- One of two upright supports for a robot arm's shoulder pin; also the inner wall of an electronics box. One design for both sides, 40 a year.
- Datum: turret base top, below the shoulder; y rearward, z up (mm).
- Shoulder bush: 32 outside, at (0, 47).
- Base: M8 screws from below at y −132, −85, −30, 30 and 85; 8 mm dowel at y 10.
- Box cover's inside: y −155 to 113, z up to 176, sloping at the front from (−155, 144.9) to (−102.5, 176). M5 screws in front at z 24, 69 and 114. M4 on top at y −85 to 90 every 35; one side uses only the last three.
- Cable ways: 36 at (68, 42); M25 × 1.5 right through at (−75, 57), for a gland.
- Electronics unit: M4 at (−79, 131) and (89, 131). Angle sensor's foot: M4 at (−27, 28).
- Load: 15 kN, half of what the two arm jacks put on the shoulder pin at their 15 kN peaks, plus 3.7 kN fore and aft when the turret's brake slips.
- Outdoors.

The support and the box wall can be one plate, so I mill it from 15 mm 6061 and anodise it. The two loads together press the bush's seat with 18.7 kN / (32 × 15 mm) = 39 MPa, which is low.

The thickness comes from the edges. An M8 thread up into a 15 mm edge keeps 3.5 mm of metal on each side. The shoulder sits only 47 mm above the base, so the screws see a short lever, and the dowel takes the thrust along the base.

The outline follows the inside of the cover, sloping front corner included. The cover then screws straight to the plate's front and top edges.

Both sides get the full row of six top threads, although one uses three. That keeps one part and one drilling jig. The bush's seat is bored, since it sets the shoulder axis.

CAD program (build123d, mm):

```python
"""Turret cheek. Stands at the left; the right one is the same plate, moved across.
x runs from the robot's centre plane and z from the ground, so the turret base's top lies at z = 463."""

import math
from typing import NamedTuple
from build123d import *

TURRET_TURN = -3
ARM_RISE = 44.5
BOOM_DROOP = 1
BASE_TOP = 463
TURRET_FRONT = -157
TURRET_CORNER = -103
TURRET_BACK = 115
TURRET_TOP = 641
TURRET_BROW = 609
CHEEK_X, CHEEK_T, SKIN_T, CHEEK_GLAND, CHEEK_WAY = 97, 15, 2, (-75, 520), (68, 505)
CHEEK_WAY_D = 36
SHOULDER_Z = 510
BUSH_D = 32
ARM_L = 730
TETHER_R = 33
TETHER_ANGLE = 35
TETHER_FOOT = (8, 6)
BOOM_W = 100
LUG_T = 19
GLAND_D = 25
DOWEL_D = 8
DOWEL_SEAT = DOWEL_D - 0.02
DOWEL_L = 20
HEADS = {
    "ISO4762": {3: (5.5, 3, 2.5), 4: (7, 4, 3), 5: (8.5, 5, 4), 6: (10, 6, 5), 8: (13, 8, 6), 10: (16, 10, 8)},
    "ISO7380": {3: (5.7, 1.65, 2), 4: (7.6, 2.2, 2.5), 5: (9.5, 2.75, 3), 6: (10.5, 3.3, 4), 8: (14, 4.4, 5), 10: (17.5, 5.5, 6)},
    "ISO10642": {4: (8.96, 2.48, 2.5), 5: (11.2, 3.1, 3), 6: (13.44, 3.72, 4), 8: (17.92, 4.96, 5), 10: (22.4, 6.2, 6)},
    "ISO4026": {3: (3, 0, 1.5), 5: (5, 0, 2.5), 6: (6, 0, 3), 8: (8, 0, 4)},
    "ISO4017": {12: (18, 7.5, 18)},
}
CAP, BUTTON, SUNK, GRUB, HEXAGON = HEADS
PITCH = {3: 0.5, 4: 0.7, 5: 0.8, 6: 1, 8: 1.25, 10: 1.5, 12: 1.75}
TAP_DRILL = {3: 2.5, 4: 3.3, 5: 4.2, 6: 5, 8: 6.8, 10: 8.5, 12: 10.2}
BELOW = (Align.CENTER, Align.CENTER, Align.MAX)
CUT, HERE, BOTH = Mode.SUBTRACT, Location(), (1, -1)
X, Y, Z = Vector(1, 0, 0), Vector(0, 1, 0), Vector(0, 0, 1)


def facing(at, way, x=None):
    """A place whose z points along way."""
    return Location(Plane(origin=at, x_dir=x, z_dir=way))


def rounded(corners):
    """The face through (point, radius) corners."""
    face = Face(Wire.make_polygon([at for at, _ in corners]))
    for at, radius in corners:
        if radius:
            face = face.fillet_2d(radius, [face.vertices().sort_by_distance(at)[0]])
    return face


def outline(points):
    """A sketch face through corners (x, y) or (x, y, radius)."""
    if sum(a[0] * b[1] - b[0] * a[1] for a, b in zip(points, [*points[1:], points[0]])) < 0:
        points = points[::-1]
    return rounded([(Vector(*p[:2]), sum(p[2:])) for p in points])


def bore(places, d, depth, mode=CUT):
    """Round holes from each place down its -z."""
    with Locations(*places):
        Cylinder(d / 2, depth, align=BELOW, mode=mode)


class Screws(NamedTuple):
    """A set of screws: each place is the middle of a head's seat in its link, and frames are the links that have the set."""
    name: str
    kind: str
    d: int
    length: float
    grip: float
    places: list
    frames: list


def sunk_to(screws, depth, own):
    return [own.inverse() * at * Pos(0, 0, -depth) for at in screws.places]


def tapped(screws, own=HERE, through=0):
    """Tapped holes for a set of screws: through that thickness, or blind with the tap drill running on."""
    depth = through or screws.length - screws.grip + math.ceil(1.5 * PITCH[screws.d])
    bore(sunk_to(screws, screws.grip, own), screws.d, depth)
    if not through:
        bore(sunk_to(screws, screws.grip, own), TAP_DRILL[screws.d], depth + math.ceil(2.5 * PITCH[screws.d]))


def blind(places, d, depth):
    """Blind holes with the drill's point."""
    bore(places, d, depth)
    with Locations(*[at * Pos(0, 0, -depth) for at in places]):
        Cone(0, d / 2, 0.3 * d, align=BELOW, mode=CUT)


def dowelled(places, upper=False):
    """Reamed holes for dowels whose middles lie at places: the tight seat below, or the slip fit above."""
    if upper:
        blind([at * Rot(180, 0, 0) for at in places], DOWEL_D, DOWEL_L / 2 + 2)
    else:
        blind(places, DOWEL_SEAT, DOWEL_L / 2)


TURRET = Rot(0, 0, TURRET_TURN)
ARM = TURRET * Pos(0, 0, SHOULDER_Z) * Rot(ARM_RISE, 0, 0)
BOOM = ARM * Pos(0, ARM_L, 0) * Rot(BOOM_DROOP - ARM_RISE, 0, 0)


def across(x, y, z, side=1):
    """A place that faces sideways, x from the centre plane."""
    return facing((side * x, y, z), X * side, Y)


OTHER_CHEEK = Pos(-2 * CHEEK_X - CHEEK_T, 0, 0)
CHEEK_DOWELS = [Pos(side * (CHEEK_X + CHEEK_T / 2), 10, BASE_TOP) for side in BOTH]
TETHER_AT = Rot(0, 0, TETHER_ANGLE) * Pos(TETHER_R, 0, 0)
ENCODERS = [TURRET * across(CHEEK_X + CHEEK_T, 0, SHOULDER_Z) * Rot(0, 0, 180), *[BOOM * facing((side * (BOOM_W / 2 - LUG_T), 0, 0), -X * side, -Y) for side in BOTH]]  # only the first, at the shoulder, stands on this plate
CHEEK_GROMMET = across(CHEEK_X + CHEEK_T, *CHEEK_WAY)
TURRET_UNIT = (180, 76, 38)
TURRET_UNITS = [facing((side * (CHEEK_X + CHEEK_T), 5, 594), X * side, -Y * side) for side in BOTH]
EAR = 6
EAR_T = 3


def ears(size, at=HERE):
    """The two screw seats of a boxed unit."""
    return [at * Pos(side * (size[0] / 2 - EAR), 0, EAR_T) for side in BOTH]


CHEEK_SCREWS = Screws("Cheek screw, thread lock", CAP, 8, 25, 8, [facing((i * (CHEEK_X + CHEEK_T / 2), y, BASE_TOP - 8), -Z) for i in BOTH for y in (-132, -85, -30, 30, 85)], [TURRET])
BOX_FRONT_SCREWS = Screws("Box front screw, thread lock", BUTTON, 5, 12, SKIN_T, [facing((i * (CHEEK_X + CHEEK_T / 2), TURRET_FRONT, 487 + 45 * k), -Y) for i in BOTH for k in range(3)], [TURRET])
TOP_ROW = [-85 + 35 * k for k in range(6)]
BOX_TOP_SCREWS = Screws("Box top screw, thread lock", BUTTON, 4, 10, SKIN_T, [Pos(i * (CHEEK_X + CHEEK_T / 2), y, TURRET_TOP) for i, row in ((1, TOP_ROW[3:]), (-1, TOP_ROW)) for y in row], [TURRET])
TURRET_UNIT_SCREWS = Screws("Turret unit screw, thread lock", CAP, 4, 12, EAR_T, [seat for at in TURRET_UNITS for seat in ears(TURRET_UNIT, at)], [TURRET])
CHEEK_ENCODER_SCREWS = Screws("Shoulder encoder screw, thread lock", BUTTON, 4, 12, TETHER_FOOT[1], [TETHER_AT * Pos(0, 0, TETHER_FOOT[1])], ENCODERS[:1])

front, top = TURRET_FRONT + SKIN_T, TURRET_TOP - SKIN_T
with BuildPart() as p:
    with BuildSketch(Plane.YZ.offset(CHEEK_X)):
        add(outline([(front, BASE_TOP), (TURRET_BACK - SKIN_T, BASE_TOP), (TURRET_BACK - SKIN_T, top, 4), (TURRET_CORNER + 1.5, top, 6), (front, TURRET_BROW - 2, 6)]))
        with Locations((0, SHOULDER_Z)):
            Circle(BUSH_D / 2, mode=CUT)
    extrude(amount=CHEEK_T)
    bore([CHEEK_GROMMET], CHEEK_WAY_D, CHEEK_T)
    bore([across(CHEEK_X + CHEEK_T, *CHEEK_GLAND)], GLAND_D, CHEEK_T)
    tapped(CHEEK_SCREWS)
    dowelled(CHEEK_DOWELS[:1], upper=True)
    tapped(BOX_FRONT_SCREWS)
    tapped(BOX_TOP_SCREWS, OTHER_CHEEK)
    tapped(TURRET_UNIT_SCREWS, through=CHEEK_T)
    tapped(CHEEK_ENCODER_SCREWS, ENCODERS[0].inverse() * TURRET)

result = p.part
```
